- Keeps leaves and twigs off the fine filter panels of a pool robot, inside its filter basket.
- Datum: top face of the outer basket's collar; depths run downward.
- Collar: 208 by 109 mm outside, with an opening of 202.7 by 103.7 mm. The lid closes 2 mm above it.
- The outer basket's floor is a door, 198.5 mm down. It swings open to drop the dirt, and an inlet spout stands up from its middle. With its cloth sleeve and tie, the spout keeps within 170 by 39 mm and is 81.5 mm high.
- Lined with a knitted sleeve of 400 µm mesh.
- Flow about 14 m³/h, outward through all four sides. Holds at least 2.5 litres.
- The owner lifts it out by hand to rinse it.
- Chlorinated water; 1 kg of wet debris, carried by the door.
- 100,000 a year.

The door already makes a floor, so this part needs none. It is a cage open at both ends, and when the door swings away the leaves fall straight through.

It is moulded in PP round its mesh sleeve: the mesh is drawn over the core, and slides press on it where the windows will be. The plastic then holds every edge of the mesh, with nothing to sew or clip.

A 2 mm rim rests on the collar and fills the gap under the lid. Below it the walls are 2.2 mm thick and taper by 1.2°, so the cage leaves both the mould and the basket easily. They end 1.5 mm above the door, to keep leaves in without standing on it. Over some 200 mm of PP, shrinkage can put the height out by 0.5 mm, in the cage and in the outer basket alike, so the gap can close by 1 mm, which leaves 0.5 mm. With a gap of only 0.3 mm, a cage that is too long would stand on the door and lift its rim up to 0.7 mm against the lid.

Sixteen windows, six in each long side and two in each end, open about 0.08 m². At 14 m³/h the water passes at 5 cm/s, slow enough not to pack leaves hard. Inside remain about 3.3 litres beside the spout.

The part in FreeCAD (millimetres):

```python
"""Coarse basket. Nests in the collar and reaches down to the door, round the spout; its cage is moulded onto a sleeve of coarse mesh.
Drawn with z upward; the top face of the outer basket's collar, the brief's datum, is at z = 232."""

import math

import FreeCAD as App
import Part
from FreeCAD import Vector

DOOR_GAP = 1.5  # shrinkage of the cage and the outer basket can close it by 1
BASKET_FOOT = 33.5
COLLAR = (104, 54.5)
COLLAR_TOP = 232
COARSE_FLOOR = BASKET_FOOT + DOOR_GAP
COARSE_MESH = (42, 224)
TRAY = COLLAR_TOP + 2


def tan(degrees):
    return math.tan(math.radians(degrees))


def outline(half_x, half_y, r, grow=0.0, z=0.0):
    """The closed wire round a rectangle with corners of radius r at height z, moved outward by grow."""
    x, y = half_x - r, half_y - r  # centres of the corner arcs
    r += grow
    d = r * math.sqrt(0.5)
    arcs = [
        Part.Arc(Vector(x + r, y, z), Vector(x + d, y + d, z), Vector(x, y + r, z)),
        Part.Arc(Vector(-x, y + r, z), Vector(-x - d, y + d, z), Vector(-x - r, y, z)),
        Part.Arc(Vector(-x - r, -y, z), Vector(-x - d, -y - d, z), Vector(-x, -y - r, z)),
        Part.Arc(Vector(x, -y - r, z), Vector(x + d, -y - d, z), Vector(x + r, -y, z)),
    ]
    corners = [arc.toShape() for arc in arcs]
    sides = [
        Part.makeLine(Vector(x, y + r, z), Vector(-x, y + r, z)),
        Part.makeLine(Vector(-x - r, y, z), Vector(-x - r, -y, z)),
        Part.makeLine(Vector(-x, -y - r, z), Vector(x, -y - r, z)),
        Part.makeLine(Vector(x + r, -y, z), Vector(x + r, y, z)),
    ]
    return Part.Wire([edge for pair in zip(corners, sides) for edge in pair])


def coarse_wall(inset):
    size = (COLLAR[0] - 3.5, COLLAR[1] - 3.5, 8)
    top = outline(*size, -inset, TRAY)
    foot = outline(*size, -inset - (TRAY - COARSE_FLOOR) * tan(1.2), COARSE_FLOOR)
    return Part.makeLoft([top, foot], True, True)


def coarse_windows(turn, reach=120):
    """The windows in one side of the coarse basket; turn 0 is the end at +x."""
    spans = ((-38, 38),) if turn % 2 == 0 else ((-88, -31), (-27, 27), (31, 88))
    start = COLLAR[turn % 2] - 14
    windows = []
    for a, b in spans:
        for z0, z1 in ((48, 130), (134, 218)):
            window = Part.makeBox(reach - start, b - a, z1 - z0, Vector(start, a, z0))
            window = window.makeFillet(2, [e for e in window.Edges if e.BoundBox.XLength > 1])
            windows.append(window.rotated(Vector(0, 0, 0), Vector(0, 0, 1), 90 * turn))
    return windows


collar = Part.Face(outline(*COLLAR, 8, 0, COLLAR_TOP)).extrude(Vector(0, 0, TRAY - COLLAR_TOP))
cage = coarse_wall(0).fuse(collar).removeSplitter()
cage = cage.cut(coarse_wall(2.2))
cage = cage.cut([w for turn in range(4) for w in coarse_windows(turn)])

mesh_box = Part.makeBox(240, 140, COARSE_MESH[1] - COARSE_MESH[0], Vector(-120, -70, COARSE_MESH[0]))
cage = cage.cut(coarse_wall(1.8).common(mesh_box))

result = cage.removeSplitter()
Part.show(result)
```
